Link between a phone gimbal's roll and tilt motors. Datum: their axes' crossing, at 75°; z follows tilt toward the phone, x runs toward roll.

- Roll bell, 85.8 mm out: Ø17 face, Ø8 pilot, three M2 threads on a 12.5 circle, rotor Ø30.
- Fixed Ø38 roll drum, ending 94.7 mm out. Its stop nose, 8° wide at radius 19.4 to 23, reaches 4.5 mm further inward. Travel 345°.
- Tilt motor: Ø28.2 base at z -31.6, three M2 threads on a 23 circle, rotor Ø30. The base has a key slot 3.3 wide at -x; three leads leave it at radius 10.3, 60° from x. Its driver board, Ø28.2 and 1 thick, lies against the back of the floor, under the screw heads.
- Clamp hub: Ø37, above z -18.4. Its lug, 18.5° wide at radius 15.4 to 16.5, reaches z -21.6. Travel 323°.
- Phone's back: sweeps radius 90 at z 3.
- Lamp board, 35 x 16, shining toward -z; four 0.6 mm wires from the roll shaft.
- Covers: over the roll screws, 1.2 thick on two Ø2 pegs; behind the tilt motor, 1.4 thick on two snap hooks 4 wide; over the lamp board a diffuser, 1.4 thick, glued in.
- Storage fin: 2.6 wide, x 80.8 to 85.5, reaching z -4.9.

Moment at the roll bell 0.35 N m. 100,000 yearly.

Two motor housings at 75° and a lamp channel have to become one stiff, light piece, so I mould it in glass-filled nylon. A slide forms the inside of the roll drum and another the recess in its face. The screw and peg holes there slant to the mould and are drilled in a jig.

The roll drum is Ø38 like its neighbour, with a 0.6 mm gap. Its highest edge lies at z -2.4, 5.4 mm under the phone. A bar 21.8 mm wide and 8.5 mm deep leads to the Ø37.4 tilt drum. The bar is open at the back, so lamp board and wires lie in it and the light leaves toward -z.

A rib 6.4° wide on the roll drum meets the 8° nose: 360 - 14.4 gives the 345° of travel. In the tilt drum a lug of 18.5° leaves 323°. A notch 2.8 mm wide, flared at its mouth, takes the storage fin.

The model, in CadQuery:

```python
"""Straight arm."""

import math
import cadquery as cq

DRAFT = 1
FINE_DRAFT = 0.6
WALL = 2
COVER_T = 1.4
CORNER_R, ROOT_FILLET = WALL / 2, WALL / 4  # inside a moulding: between walls; at the roots of ribs and beside a board
SEAM, PLAY, KEY_PLAY = 0.1, 0.2, 0.3  # round a cover; round a moving moulding; under the storage fin
RIM, LEDGE = 1.5, 0.8  # wall beside a cover; the step that it lies on
HOOK_Y = 15.6
HOOK_W = 4
BARB = 0.45
PEG_D = 2
PEG_L = 3.5
PEG_BOSS_D = 4.4
M2_CLEAR = 2.2
HINGE_R, HINGE_Z = 34.6, 190
ELBOW_R, ELBOW_Z, ELBOW_RISE = 72.2, 261.2, 21.7
REACH, SKEW = 94.4, 75  # from the roll seam to the tilt axis; the angle between these axes
TILT_RANGE = 320
FOLD_RANGE = 180 + ELBOW_RISE - SKEW  # folded, the clamp's face lies flat on the back of the grip
STOP_SPARE = 3  # degrees by which pan and tilt can turn beyond the controller's range, up to the lugs that guard the wires
TILT_STOP = 45  # where the turning lug stands
ROLL_LUGS = (8, 6.4)  # degrees that the nose on the fixed roll drum and the rib on the roll drum are wide; they stop the roll joint
BASE_D = 28.2
BASE_T = 1.6
BASE_SCREW_R = 11.5
LEAD_R = 10.3
LEAD_ANGLE = 60
LEAD_SLOT = (5.8, 2)
LEAD_COLLAR = 1
KEY_W = 3
KEY_DEPTH = 1.2
BELL_TOP = 13.2
BELL_SCREW_R = 6.25
BELL_PILOT_D = 8
FLOOR_T = 2
FLOOR_HOLE_D = 12.4
STOP_R = 15.4
GRIP_TOP = 172
CATCH_Y, CATCH_W, CATCH_R = 167.2, 2.6, 25.4  # the storage catch: a fin that enters the notch in the folded roll drum
DRUM_D = 38
DRUM_FRONT = 15.2
DRUM_GAP = 0.3
ROLL_RIB_R, ROLL_RIB_L = 21.4, 4
DRUM_BORE_D, ROLL_MOTOR_Z = 35.4, -4.6
POT_D, POT_BACK, POT_RIM = 37.4, -39.4, -19
POT_BORE_D = 33.4
TILT_MOTOR_Z = -31.6
BAR_W, BAR_FACE, BAR_BLEND, ROOT_R = 21.8, -30.9, 15, 9.5
LIGHT_X, SOCKET_X = (23.8, 62.2), 66.8
ROOT_START, ROOT_END, ROOT_W, ROOT_T = 57.4, 10.5, 19, 1.2
ROOT_CORNERS = (1.8, 3.2)  # corner radii of the root cover's recess: at the bar's end, and at the roll drum's
ROOT_FLOOR, ROOT_SEAT, ROOT_BOSS_TOP, ROOT_PEGS = -35.6, 12.2, -8.6, ((8.5, -6.4), (8.5, 6.4))


def sin(a):
    return math.sin(math.radians(a))


def cos(a):
    return math.cos(math.radians(a))


def tan(a):
    return math.tan(math.radians(a))


def polar(r, a):
    return (r * cos(a), r * sin(a))


TILT_ANGLE = math.degrees(math.asin(sin(ELBOW_RISE) / sin(SKEW)))
ELBOW_IN_PAN = cq.Location((ELBOW_R, 0, ELBOW_Z), (0, ELBOW_RISE - 90, 0))
DRUM_PLANE = cq.Plane((REACH * sin(SKEW), 0, -REACH * cos(SKEW)), (cos(SKEW), 0, sin(SKEW)), (-sin(SKEW), 0, cos(SKEW)))  # in the straight arm: the roll seam
ROOT_PLANE = cq.Plane((ROOT_START, 0, BAR_FACE), (cos(SKEW / 2), 0, sin(SKEW / 2)), (-sin(SKEW / 2), 0, cos(SKEW / 2)))  # the root cover goes in along its z
FOLDED_WRIST = (
    cq.Location((HINGE_R, 0, HINGE_Z), (0, -FOLD_RANGE, 0))
    * cq.Location((-HINGE_R, 0, -HINGE_Z))
    * ELBOW_IN_PAN
    * cq.Location((0, 0, REACH))
).toTuple()[0]
FOLDED_AXIS, FOLDED_HEIGHT = -FOLDED_WRIST[0], FOLDED_WRIST[2]  # folded: from the pan axis and from the floor to where roll and tilt axes meet


def level(z, x=0, y=0):
    """A horizontal workplane."""
    return cq.Workplane("XY", origin=(x, y, z))


def on_drum(part):
    """Takes a part that is drawn about the roll axis to its place in the arm."""
    return part.val().moved(cq.Location(DRUM_PLANE))


def keyhole(z, end, inset=0):
    """A round housing that blends into an arm, which runs along x to its end."""
    radius, half, blend = POT_D / 2 - inset, BAR_W / 2 - inset, BAR_BLEND + inset
    start = math.sqrt((radius + blend) ** 2 - (half + blend) ** 2)  # where the blend meets the arm's flank
    x, y = (v * radius / (radius + blend) for v in (start, half + blend))
    return (
        level(z)
        .moveTo(end, -half)
        .lineTo(end, half)
        .lineTo(start, half)
        .tangentArcPoint((x, y), relative=False)
        .threePointArc((-radius, 0), (x, -y))
        .tangentArcPoint((start, -half), relative=False)
        .close()
    )


def sector(r0, r1, angle, width, z0, z1, draft=0):
    """A piece of a ring, whose flanks and inner face have the draft."""
    wedge = [(0, 0), polar(2 * r1, angle - width / 2), polar(2 * r1, angle + width / 2)]
    return (
        level(z0).polyline(wedge).close().extrude(z1 - z0, taper=draft)
        .intersect(level(z0).circle(r1).extrude(z1 - z0))
        .cut(level(z0).circle(r0).extrude(z1 - z0, taper=-draft))
    )


def before_root(depth=0):
    """All that lies in front of the arm's face, its root fillet and the drum's face, taken a depth into them."""
    face = DRUM_PLANE.toWorldCoords((0, 0, DRUM_FRONT - depth))
    far = DRUM_PLANE.toWorldCoords((DRUM_D, 0, DRUM_FRONT - depth))
    bottom = BAR_FACE - depth
    corner = face.x + (bottom - face.z) / tan(SKEW)
    return (
        cq.Workplane("XZ", origin=(0, DRUM_D, 0))
        .polyline([(0, bottom), (corner, bottom), (far.x, far.z), (0, far.z)])
        .close()
        .extrude(2 * DRUM_D)
        .edges(cq.selectors.NearestToPointSelector((corner, 0, bottom)))
        .fillet(ROOT_R + depth)
    )


def root_outline(inset):
    end = ROOT_PLANE.toLocalCoords(DRUM_PLANE.toWorldCoords((ROOT_END, 0, DRUM_FRONT))).x
    return (
        cq.Sketch()
        .push([(end / 2, 0)])
        .rect(end - 2 * inset, ROOT_W - 2 * inset)
        .reset()
        .vertices("<X")
        .fillet(ROOT_CORNERS[0] - inset)
        .reset()
        .vertices(">X")
        .fillet(ROOT_CORNERS[1] - inset)
        .reset()
    )


def root_recess():
    """The rebate for the root cover, and under it the pocket for the roll screws and the harness, with two bosses for the cover's pegs."""
    rebate = (
        cq.Workplane(ROOT_PLANE)
        .workplane(offset=-DRUM_D)
        .placeSketch(root_outline(0))
        .extrude(3 * DRUM_D)
        .intersect(before_root(ROOT_T))
    )
    recess = (
        cq.Workplane(ROOT_PLANE)
        .workplane(offset=5)
        .placeSketch(root_outline(LEDGE - 0.1))
        .extrude(-5 - DRUM_D / 2, taper=FINE_DRAFT)
        .cut(level(ROOT_FLOOR, ROOT_START).rect(4 * DRUM_D, 2 * DRUM_D).extrude(-DRUM_D))
        .union(on_drum(level(ROOT_SEAT, BELL_SCREW_R).circle(2.5).extrude(DRUM_FRONT - ROOT_SEAT)))
        .cut(on_drum(level(ROOT_SEAT).rect(2 * DRUM_D, DRUM_D).extrude(-DRUM_D - ROOT_SEAT)))  # the floor on the bell
    )
    lip = DRUM_PLANE.toWorldCoords((ROOT_END, 0, DRUM_FRONT)).x
    half = [(lip - SEAM, 7.3), (lip - 1, ROOT_W / 2 - 0.6), (lip - 1, ROOT_W), (REACH, ROOT_W)]
    recess = recess.cut(
        level(ROOT_FLOOR).polyline(half + [(x, -y) for x, y in half[::-1]]).close().extrude(POT_RIM + PLAY - ROOT_FLOOR)
    )  # out of the cavity half's reach

    peg_x, peg_y = ROOT_PEGS[1]
    x = ROOT_PLANE.toWorldCoords((peg_x, 0, ROOT_BOSS_TOP)).x
    y = (3 * peg_y - PEG_BOSS_D / 2) / 2
    bosses = (
        level(ROOT_FLOOR)
        .pushPoints([(x + 0.5, -y), (x + 0.5, y)])
        .rect(5, peg_y + PEG_BOSS_D / 2)
        .extrude(BAR_FACE - ROOT_FLOOR, taper=DRAFT)
        .cut(cq.Workplane(ROOT_PLANE).workplane(offset=ROOT_BOSS_TOP).rect(4 * DRUM_D, 2 * DRUM_D).extrude(DRUM_D))
    )
    return recess.cut(bosses).union(rebate)


def catch_notch():
    """In the edge of the roll drum."""
    low, top, half = CATCH_Y - FOLDED_HEIGHT, GRIP_TOP - FOLDED_HEIGHT + 0.4, CATCH_W / 2 + SEAM
    depth = FOLDED_AXIS - CATCH_R - KEY_PLAY
    mouth = [(low - 2, -half - 0.8), (low + 2.5, 0.4 - half), (low + 2.5, half - 0.4), (low - 2, half + 0.8)]
    return (
        level(0, (low - 2 + top) / 2).rect(top - low + 2, 2 * half).extrude(depth, taper=DRAFT)
        .union(level(0).polyline(mouth).close().extrude(depth, taper=DRAFT))
    )


r, bell, floor = DRUM_D / 2, ROLL_MOTOR_Z + BELL_TOP, TILT_MOTOR_Z - FLOOR_T

side_core = (
    level(DRUM_GAP)
    .circle(DRUM_BORE_D / 2)
    .workplane(offset=DRUM_FRONT - DRUM_GAP)
    .center((DRUM_GAP - DRUM_FRONT) / tan(SKEW), 0)
    .circle((DRUM_BORE_D - 0.3) / 2)
    .loft()
)  # the side core draws along the arm
bell_floor = (
    level(DRUM_FRONT, (ROOT_END + 0.6 - DRUM_D) / 2)
    .placeSketch(cq.Sketch().rect(ROOT_END + 0.6 + DRUM_D, ROOT_W + 2).vertices().fillet(3))
    .extrude(bell - DRUM_FRONT, taper=DRAFT)
)
drum_room = (
    level(DRUM_GAP)
    .circle((DRUM_BORE_D + PLAY) / 2)
    .extrude(DRUM_FRONT - WALL - DRUM_GAP, taper=DRAFT)
    .intersect(side_core)
    .faces(">Z")
    .edges()
    .fillet(CORNER_R)
    .cut(bell_floor)
)

arm = (
    keyhole(POT_BACK, REACH - DRUM_FRONT)
    .extrude(POT_RIM + 4 - POT_BACK, taper=FINE_DRAFT)
    .faces("<Z")
    .edges()
    .chamfer(0.6)
)

# the arm's flanks flow into the drum
flanks = (
    cq.Workplane("YZ", origin=(-r, 0, 0))
    .polyline([
        (BAR_W / 2 - 1, DRUM_FRONT - 1.4),
        (BAR_W / 2 + 3.7, DRUM_FRONT - 1.4),
        (BAR_W / 2 + 3.7, DRUM_FRONT - 0.1),
        (BAR_W / 2 - 0.1, DRUM_FRONT + 0.1),
        (BAR_W / 2 - 0.3, DRUM_FRONT + 6),
        (BAR_W / 2 - 1, DRUM_FRONT + 6),
    ])
    .close()
    .extrude(r)
    .edges(cq.selectors.NearestToPointSelector((-r / 2, BAR_W / 2 - 0.1, DRUM_FRONT + 0.1)))
    .fillet(3.6)
    .mirror("XZ", union=True)
)
arm = (
    arm.union(on_drum(flanks))
    .cut(before_root())
    .cut(level(BAR_FACE, -POT_D).rect(POT_D, 2 * POT_D, centered=(False, True)).extrude(-BAR_FACE))
)

neck = DRUM_FRONT - 0.9  # the arm's back flares out of the drum's side
flare = (
    cq.Workplane("XZ")
    .polyline([
        (0, -DRUM_D),
        (DRUM_D, -DRUM_D),
        (DRUM_D, DRUM_FRONT + 10),
        (r + 9, DRUM_FRONT + 10),
        (r - 0.05, DRUM_FRONT - 0.2),
        (r - 0.05, neck),
        (0, neck),
    ])
    .close()
    .revolve(360, (0, 0, 0), (0, 1, 0))
)
drum = (
    level(DRUM_GAP)
    .circle(r)
    .extrude(DRUM_FRONT - DRUM_GAP)
    .faces("<Z")
    .edges()
    .chamfer(0.2)
    .faces(">Z")
    .edges()
    .fillet(1)
)
pot = (
    level(BAR_FACE)
    .circle(POT_D / 2 - (BAR_FACE - POT_BACK) * tan(FINE_DRAFT))
    .extrude(POT_RIM - BAR_FACE, taper=FINE_DRAFT)
)
rib = (
    cq.Workplane("XZ")
    .polyline([
        (r - 0.5, DRUM_GAP + 0.2),
        (ROLL_RIB_R, DRUM_GAP + 0.2),
        (ROLL_RIB_R, ROLL_RIB_L),
        (r - 0.5, ROLL_RIB_L + 1.5),
    ])
    .close()
    .revolve(ROLL_LUGS[1], (0, 0, 0), (0, 1, 0))
    .rotate((0, 0, 0), (0, 0, 1), 180 - ROLL_LUGS[1] / 2)
)  # the roll stop
arm = (
    arm.cut(on_drum(flare))
    .union(on_drum(drum))
    .union(pot)
    .union(on_drum(rib))
    .union(level(POT_BACK + 0.5, SOCKET_X).circle(2.5).extrude(-1, taper=20))
    .cut(catch_notch())
    .cut(on_drum(drum_room))
    .cut(root_recess())
)

# The hole for the bell's pilot and three screw holes, and the holes for the root cover's pegs
bell_holes = (
    level(bell)
    .circle((BELL_PILOT_D + PLAY) / 2)
    .polarArray(BELL_SCREW_R, 0, 360, 3)
    .circle(M2_CLEAR / 2)
    .extrude(DRUM_FRONT - ROOT_T - bell)
)
peg_holes = (
    cq.Workplane(ROOT_PLANE)
    .workplane(offset=ROOT_BOSS_TOP + 1)
    .pushPoints(ROOT_PEGS)
    .circle(PEG_D / 2)
    .extrude(-1 - PEG_L + 0.6)
)
arm = arm.cut(on_drum(bell_holes)).cut(peg_holes)

# The rooms behind the cover and for the tilt motor
back_room = (
    keyhole(POT_BACK, LIGHT_X[1] - LEDGE, RIM + LEDGE - 0.1)
    .extrude(floor - POT_BACK, taper=FINE_DRAFT)
    .faces(">Z")
    .edges()
    .fillet(ROOT_FILLET)
)
motor_room = (
    level(POT_RIM)
    .circle((POT_BORE_D + 0.26) / 2)
    .extrude(TILT_MOTOR_Z - POT_RIM, taper=FINE_DRAFT)
    .faces("<Z")
    .edges()
    .fillet(CORNER_R)
)
arm = (
    arm.cut(keyhole(POT_BACK, LIGHT_X[1], RIM).extrude(COVER_T))
    .cut(back_room)
    .cut(level(floor, LIGHT_X[1]).rect(2 * WALL, 6).extrude(ROOT_FLOOR - floor))  # the harness's way to the light
    .cut(motor_room)
    .cut(level(TILT_MOTOR_Z).rect(HOOK_W + 0.5, 2 * (HOOK_Y + BARB + PLAY)).extrude(CORNER_R))  # flat seats for the cover's barbs
)

# Pilot pads, key and holes for the motor's base in the housing's floor, and a collar that keeps the leads off the metal
wall_r = POT_BORE_D / 2
lead = polar(LEAD_R, LEAD_ANGLE)
arm = arm.union(
    level(TILT_MOTOR_Z, *lead)
    .slot2D(LEAD_SLOT[0] + 2 * LEAD_COLLAR, LEAD_SLOT[1] + 2 * LEAD_COLLAR, LEAD_ANGLE + 90)
    .extrude(BASE_T + PLAY)
)
for a in (0, 120, 240):
    arm = arm.union(sector(BASE_D / 2 + 0.06, wall_r + 0.4, a, 16, TILT_MOTOR_Z, TILT_MOTOR_Z + BASE_T))
key = (
    level(TILT_MOTOR_Z, -wall_r - 0.4)
    .rect(KEY_DEPTH - SEAM - BASE_D / 2 + wall_r + 0.4, KEY_W - 2 * SEAM, centered=(False, True))
    .extrude(BASE_T - PLAY)
)
floor_holes = (
    level(floor)
    .circle(FLOOR_HOLE_D / 2)
    .polarArray(BASE_SCREW_R, 0, 360, 3)
    .circle(M2_CLEAR / 2)
    .pushPoints([lead])
    .slot2D(*LEAD_SLOT, LEAD_ANGLE + 90)
    .extrude(FLOOR_T + BASE_T + PLAY)
)
hook_windows = (
    level(floor)
    .pushPoints([(0, HOOK_Y - 0.9), (0, 0.9 - HOOK_Y)])
    .rect(HOOK_W + 0.5, 1.9)
    .extrude(FLOOR_T)
)
# One of the two lugs that keep a joint under a full turn
stop_lug = sector(
    STOP_R,
    wall_r + 0.5,
    TILT_ANGLE + 180 + TILT_STOP,
    (360 - TILT_RANGE - STOP_SPARE) / 2,
    TILT_MOTOR_Z,
    POT_RIM - 0.2,
    FINE_DRAFT,
)
arm = (
    arm.union(key)
    .cut(floor_holes)
    .cut(hook_windows)
    .union(stop_lug)
    .cut(level(POT_BACK - 0.5, SOCKET_X).circle(1.2).extrude(2.7, taper=DRAFT))
)

result = arm
```
